In a robot joint, this hollow shaft carries the motor's rotor and drives a strain-wave gear at up to 3,220 rpm with about 7 Nm. Heights count from the output end of the joint's housing: wave generator, bore 48, at 6 to 20 mm; the lip of a 60 x 72 x 8 seal at 58; bearing 6810 at 67 to 74, which must also take the wave generator's axial pull; rotor core, bore 46, at 83 to 111; bearing 6808 at 121 to 128; brake hub, bore 39, at 132 to 152.6; and encoder ring, bore 38, up to 156.6. Wave generator, rotor core, brake hub and encoder ring are bonded on with retaining compound. Wave generator and brake hub have a 0.5 mm flat in their bores, a 30 mm tube turns slowly inside the shaft on a 6806 bearing at 10 to 17 mm, and the seal is slid on from the encoder's end; 120 a year.

Torque hardly loads this shaft: 7 Nm gives about 1 MPa at the brake's seat. The tube inside and the bores outside set the sizes. A 32 mm bore clears the tube by 1 mm all round, and a 42 mm pocket in the front end holds the 6806.

The outside steps down from the 60 mm seal land toward the encoder, so bearing, rotor, second bearing, brake hub and ring go on in turn, each against its own shoulder. A groove at 74 mm takes a retaining ring behind the 6810, which holds the shaft against the axial pull. Flats 0.5 mm deep drive wave generator and brake hub.

At 3,220 rpm the land passes the lip at 10 m/s, so I choose C45, which can be hardened there. A 20° ramp leads the lip on. A 60 mm seal needs a lead-in down to 56 mm diameter, which the ramp reaches at a height of 65.5 mm, 1.5 mm before the 6810. Stopped at 62 mm, it would end at 58.5 mm diameter in a square edge, where the lip can catch and be cut. The shaft is turned from drawn tube, and the land and bearing seats are ground.

CAD program (CadQuery, mm):

```python
"""Large rotor shaft."""

import math
import cadquery as cq

PLAY = 0.04
SEAT = 0.015
FLAT = 0.5  # the depth of a flat that drives a bonded hub

BEARINGS = {"6806": (30, 42, 7), "6808": (40, 52, 7), "6810": (50, 65, 7)}
PCB = 1.6

hub, rotor_seat, shaft_bore = 60, 46, 32
front, rear, steady = BEARINGS["6810"], BEARINGS["6808"], BEARINGS["6806"]
seal = (72, 8)
z_boss, z_stator, z_wall = 74, (78, 116), (120, 130)
brake_h, wave = 20, 14

# the hat
z_teeth, z_rim = 20, (50, 54)
hat_boss = 9
wave_seat, neck = 48, 52

PILOT, ENCODER_H, WINDING = 2, 4, 5
SEAL_RAMP = 20  # degrees, the lead-in for a shaft seal's lip
SEAL_ENTRY = 4  # the lead-in starts so much under the land's diameter: at 56 mm for a 60 mm seal
# the retaining ring behind a front bearing, which takes the wave generator's pull
CLIP_GROOVE, CLIP_DEPTH = 1.1, 0.7

z_wave = (z_teeth - wave, z_teeth)
z_steady = hat_boss + 1
z_gear = z_rim[1]
z_neck = z_gear - PILOT
z_front = z_boss - front[2]
z_rear = z_wall[1] - 2 - rear[2]
z_encoder = z_wall[1] + brake_h + PCB + 1
z_land = z_gear + seal[1]
brake_seat = rear[0] - 1
encoder_seat = brake_seat - 1


def half_section(profile):
    """(diameter, z) corners as the face that is revolved about Z."""
    return cq.Workplane("XZ").polyline([(d / 2, z) for d, z in profile]).close()


def eased(profile):
    """A turned profile with a chamfer at each corner that carries a third value."""
    out = []
    for before, corner, after in zip([profile[-1], *profile], profile, [*profile[1:], profile[0]]):
        if len(corner) == 2:
            out.append(corner)
            continue
        for other in (before, after):
            dr, dz = (other[0] - corner[0]) / 2, other[1] - corner[1]
            step = corner[2] / math.hypot(dr, dz)
            out.append((round(corner[0] + 2 * dr * step, 3), round(corner[1] + dz * step, 3)))
    return out


def ring(bore, outside, z0, z1):
    return [(bore, z0), (outside, z0), (outside, z1), (bore, z1)]


# Diameter, from and to: the seal's land and the seats of front and rear bearing;
# and the seat inside, of the bearing on the output tube.
land = (hub, z_neck, z_land - seal[1] / 4)
front_seat = (front[0] + 0.01, z_front, z_stator[0] + WINDING)
rear_seat = (rear[0] + 0.01, z_rear, z_wall[1] + PILOT)
pocket, z_start, z_seat = steady[1] - SEAT, z_wave[0], z_steady + steady[2]

# Diameter, from and to: where wave generator and brake hub sit, each on a flat.
hub_seats = [(wave_seat, *z_wave), (brake_seat, z_wall[1] + PILOT, z_encoder)]

z_end, relief, shoulder = z_encoder + ENCODER_H, steady[1] - 3, front[0] + 3
ramp = (land[0] - SEAL_ENTRY, round(land[2] + SEAL_ENTRY / 2 / math.tan(math.radians(SEAL_RAMP)), 1))
fore = [
    (wave_seat - PLAY, z_wave[0], 0.3), (wave_seat - PLAY, z_wave[1]),
    (neck, z_wave[1], 0.3), (neck, land[1]),
    (land[0], land[1], 0.3), (land[0], land[2]),
    ramp, (shoulder, ramp[1]), (shoulder, front_seat[1], 0.3),
]
steps = [
    front_seat,
    (rotor_seat - PLAY, front_seat[2], rear_seat[1]),
    rear_seat,
    (brake_seat - PLAY, rear_seat[2], z_encoder),
    (encoder_seat - PLAY, z_encoder, z_end),
]
aft = [corner for d, z0, z1 in steps for corner in ((d, z0), (d, z1, 0.3))]
inside = [
    (shaft_bore, z_end), (shaft_bore, z_seat + 1),
    (relief, z_seat + 1), (relief, z_seat),
    (pocket, z_seat), (pocket, z_start, 0.3),
]

shaft = half_section(eased([*fore, *aft, *inside])).revolve(360, (0, 0, 0), (0, 1, 0))

# Diameter and start of the retaining ring's groove.
root, z = front[0] - 2 * CLIP_DEPTH, z_boss
shaft = shaft.cut(half_section(ring(root, hub, z, z + CLIP_GROOVE)).revolve(360, (0, 0, 0), (0, 1, 0)))

for d, z0, z1 in hub_seats:
    flat = cq.Workplane("XY").box(d / 2 + FLAT, d, z1 - z0, centered=(False, True, False))
    shaft = shaft.cut(flat.translate((d / 2 - FLAT, 0, z0)))

result = shaft
```
